One plate a year carries a 10 kg six-limbed laboratory robot, whose interchangeable limbs hang below it at 0° and every 60°, each bringing up to 9 N m. From the centre of its top, each limb's foot has M3 threads at radii 106 and 136 mm and 2 mm dowels, standing up 4 mm, at radius 121 mm, all 15 mm either side of its centre line; M4 post screws pass at radius 153 mm, at 30° and every 60°, and cables need a 116 x 14 mm slot, long in y, at (24, -8). From above come M3 screws at x -71.9 and 8.1 with y -109.6 and 67.4, x 55 and 113 with y -45.5 and 35.5, and x 37.7 and 130.3 with y -45 and 27, and M4 screws at (26, -86.5), (102.6, -78.5), (95.1, 87.6), (-1, 82) and (-1, 102).

Everything bolts to this plate, so I want threads in it rather than loose nuts. I mill it from 5 mm 6061-T6: an M4 gets seven turns, and a countersunk M3 head still has about 3 mm under it. The dowels stand up 4 mm and stay below the top.

The outline is a hexagon, 287.5 mm across its flats, with a flat over each limb and a corner at each post. Corners are rounded to 8 mm.

Any limb must fit any side. One dowel of each pair therefore enters a round 2 mm hole and places the foot; the other enters a 2.02 x 4 mm slot that points at the first and only clocks it, so scatter in their spacing does no harm.

Round pockets, 19 mm wide and 4.2 mm deep, take out weight and leave a closed 0.8 mm floor. I leave them out wherever their edge would come within 4.3 mm of a screw's centre. The slot's edges are broken 0.3 mm on both faces for the cables. A row of 21 shallow holes marks each rim.

The part in build123d (millimetres):

```python
"""Deck."""

import math
from functools import cache
from build123d import *

LEAD = 0.3  # lead-in on bores, spigots and shaft ends
SLIP = 0.02  # comes off a shaft that slides into its bore
PITCH = {1.6: 0.35, 2: 0.4, 2.5: 0.45, 3: 0.5, 4: 0.7}  # ISO 261 coarse threads
CLEAR = {1.6: 1.8, 2: 2.2, 2.5: 2.7, 3: 3.2, 4: 4.3}  # ISO 273 fine clearance holes
SUNK_HEAD = 2.24  # ISO 10642 head, in thread diameters
SUNK_BY = 0.15  # countersunk heads lie this far under the face
DECK_R = 165
DECK_T = 5
DECK_CORNER = 8
DECK_POCKET, DECK_POCKET_STEP, DECK_FLOOR = 19, 20.5, 0.8  # lightening pockets
DECK_EDGE, DECK_MOUTH = 0.3, 0.2  # the rim and the harness slot are broken on both faces, and the pockets and cells at their mouths
RIM_HOLES, RIM_HOLE_STEP, RIM_HOLE_D, RIM_HOLE_DEEP = 21, 7, 3, 1.2  # the row of cells in each edge
SLOT_AT, SLOT_L, SLOT_W = (24, -8), 116, 14  # harness slot
CLIPS = ((26, -76, -90, 5), (110, -88, 128, 8), (92, 76, 75, 8))
CLIP_LEG = 8
POST_R = 153
POST_W = 12
CORNERS = range(30, 390, 60)
SHOULDER_R = 193
FOOT_SQUARE = 30
FOOT_MIDDLE = 30
FOOT_DOWEL_SLOT = (4, 2 + SLIP)  # a foot's first dowel places it in a reamed hole of the deck, and its second clocks it in a slot
ARM_BACK = 42
BOARD_T = 1.6
STANDOFF_L = 15
BOARD_HOLES = ((5.08, 5.08), (85.09, 5.08), (8.89, 90.81), (82.55, 90.81))  # PC/104
STACK_AT, DRIVER_BOARDS = (-77, -95, 9), 7  # the head's board and the six limbs'
CLEAT_HOLE = 13
BOX_AT = (84, -9)
BOX_W = 76
SHEET_T = 1
BOX_PLAY = 0.3
BOX_FOOT = 12
COVER_SCREWS = 72
BATTERY = (76, 66, 45)
BATTERY_Y = 4
STRAP_X = (-29, 29)
STRAP_PLAY = 0.5
PANEL_AT = (20, 92)
PANEL_SCREWS = ((-21, -10), (-21, 10))
STACK_STEP = BOARD_T + STANDOFF_L
STACK_BACK = STACK_AT[1] + (DRIVER_BOARDS + 2) * STACK_STEP
CLEAT_SCREWS = [(STACK_AT[0] + x, y) for x, _ in BOARD_HOLES[:2] for y in (STACK_AT[1] - BOARD_T - CLEAT_HOLE, STACK_BACK + CLEAT_HOLE)]
STRAP_SCREW = BATTERY[1] / 2 + STRAP_PLAY + SHEET_T + BOX_FOOT / 2
COVER_SCREW = BOX_W / 2 + BOX_PLAY + SHEET_T + BOX_FOOT / 2 + 1
STRAP_SCREWS = [(x, BATTERY_Y + y) for x in STRAP_X for y in (-STRAP_SCREW, STRAP_SCREW)]
BOX_SCREWS = [(BOX_AT[0] + x, BOX_AT[1] + y) for x, y in STRAP_SCREWS]
BOX_SCREWS += [(BOX_AT[0] + x, BOX_AT[1] + y / 2) for x in (-COVER_SCREW, COVER_SCREW) for y in (-COVER_SCREWS, COVER_SCREWS)]
UP = (Align.CENTER, Align.CENTER, Align.MIN)
FLIP = Rot(180, 0, 0)


def radial(angle, r, z):
    """A place on a round wall, with z pointing outward."""
    return Rot(0, 0, angle) * Pos(r, 0, z) * Rot(0, 90, 0)


def boss(d, z0, z1, mode=Mode.ADD):
    with Locations((0, 0, min(z0, z1))):
        Cylinder(d / 2, abs(z1 - z0), align=UP, mode=mode)


def bore(d, z0, z1):
    boss(d, z0, z1, Mode.SUBTRACT)


def mouth(d, z, way=1, size=LEAD):
    """The lead-in of a bore that opens at z toward way."""
    with Locations(Pos(0, 0, z) * (Rot() if way > 0 else FLIP) * Pos(0, 0, -size)):
        Cone(d / 2, d / 2 + size, size, align=UP, mode=Mode.SUBTRACT)


def drilled(places, d, depth):
    with Locations(*places):
        bore(d, -depth, 1)


def tapped(places, m, depth, blind=True):
    """Threads at their major diameter; the tap drill of a blind one runs on by two pitches."""
    drilled(places, m, depth)
    if blind:
        drilled(places, m - PITCH[m], depth + 2 * PITCH[m])


def countersunk(places, m, depth):
    """Clearance holes for ISO 10642 screws."""
    rim = SUNK_HEAD * m / 2 + SUNK_BY
    drilled(places, CLEAR[m], depth)
    with Locations(*places), Locations((0, 0, -rim)):
        Cone(0, rim + 0.3, rim + 0.3, align=UP, mode=Mode.SUBTRACT)


POSTS = [Rot(0, 0, a) * Pos(POST_R, 0, 0) for a in CORNERS]
FOOT_SCREWS = [(x * FOOT_SQUARE / 2, FOOT_MIDDLE + z * FOOT_SQUARE / 2) for x in (-1, 1) for z in (-1, 1)]
FOOT_DOWELS = [(x * FOOT_SQUARE / 2, FOOT_MIDDLE) for x in (-1, 1)]
CLIP_FRAMES = [Pos(x, y) * Rot(0, 0, turn) for x, y, turn, _ in CLIPS]
CLIP_SCREWS = [p * Pos(d / 2 + CLIP_LEG, 0) for p, (*_, d) in zip(CLIP_FRAMES, CLIPS)]
STOP_PANEL_SCREWS = [Pos(*PANEL_AT) * Pos(*p) for p in PANEL_SCREWS]


def on_deck(spots):
    """Where holes of the six roll housings' feet lie on the deck."""
    return [Rot(0, 0, a - 30) * Pos(SHOULDER_R - ARM_BACK - z, -x, 0) for a in CORNERS for x, z in spots]


def deck_pockets():
    """A honeycomb of round pockets, left out wherever a hole, the slot or the rim is near."""
    holes = [p.position for p in on_deck(FOOT_SCREWS + FOOT_DOWELS) + CLIP_SCREWS + STOP_PANEL_SCREWS] + [Vector(*p) for p in CLEAT_SCREWS + BOX_SCREWS]
    grid = [Vector(DECK_POCKET_STEP * i * math.sqrt(0.75) + SLOT_AT[0], DECK_POCKET_STEP * (j + i / 2)) for i in range(-10, 11) for j in range(-13, 14)]
    inside = lambda p: all(p.dot(Vector(1, 0).rotate(Axis.Z, a - 30)) < DECK_R * math.sqrt(0.75) - DECK_POCKET / 2 - 2 for a in CORNERS)
    free = lambda p: all((p - h).length > DECK_POCKET / 2 + 4.3 for h in holes) and all((p - h.position).length > DECK_POCKET / 2 + POST_W * 0.75 for h in POSTS)
    off_slot = lambda p: abs(p.X - SLOT_AT[0]) > 1 or abs(p.Y - SLOT_AT[1]) > (SLOT_L + DECK_POCKET) / 2 + 2
    return [(p.X, p.Y) for p in grid if inside(p) and free(p) and off_slot(p)]


@cache
def make_deck():
    with BuildPart() as deck:
        with BuildSketch() as plate:
            sides = RegularPolygon(DECK_R + 1, 6, rotation=30)
            fillet(plate.vertices(), DECK_CORNER)
            with Locations(SLOT_AT):
                SlotOverall(SLOT_L, SLOT_W, rotation=90, mode=Mode.SUBTRACT)
        extrude(amount=-DECK_T)
        chamfer(deck.faces().filter_by(Plane.XY).edges(), DECK_EDGE)
        drilled(deck_pockets(), DECK_POCKET, DECK_T - DECK_FLOOR)
        with Locations(*deck_pockets()):
            mouth(DECK_POCKET, 0, size=DECK_MOUTH)
        rim = [Rot(0, 0, a - 30) * Pos(0, (k - RIM_HOLES // 2) * RIM_HOLE_STEP) * radial(0, sides.apothem, -DECK_T / 2) for a in CORNERS for k in range(RIM_HOLES)]
        drilled(rim, RIM_HOLE_D, RIM_HOLE_DEEP)
        with Locations(*rim):
            mouth(RIM_HOLE_D, 0, size=DECK_MOUTH)
        countersunk(on_deck(FOOT_SCREWS), 3, DECK_T)
        drilled(on_deck(FOOT_DOWELS[:1]), 2, DECK_T)
        with BuildSketch():
            with Locations(*on_deck(FOOT_DOWELS[1:])):
                SlotOverall(*FOOT_DOWEL_SLOT, rotation=90)
        extrude(amount=-DECK_T, mode=Mode.SUBTRACT)
        drilled(POSTS, CLEAR[4], DECK_T)
        tapped(CLEAT_SCREWS + BOX_SCREWS, 3, DECK_T, blind=False)
        tapped(CLIP_SCREWS + STOP_PANEL_SCREWS, 4, DECK_T, blind=False)
    return deck.part


result = make_deck()
```
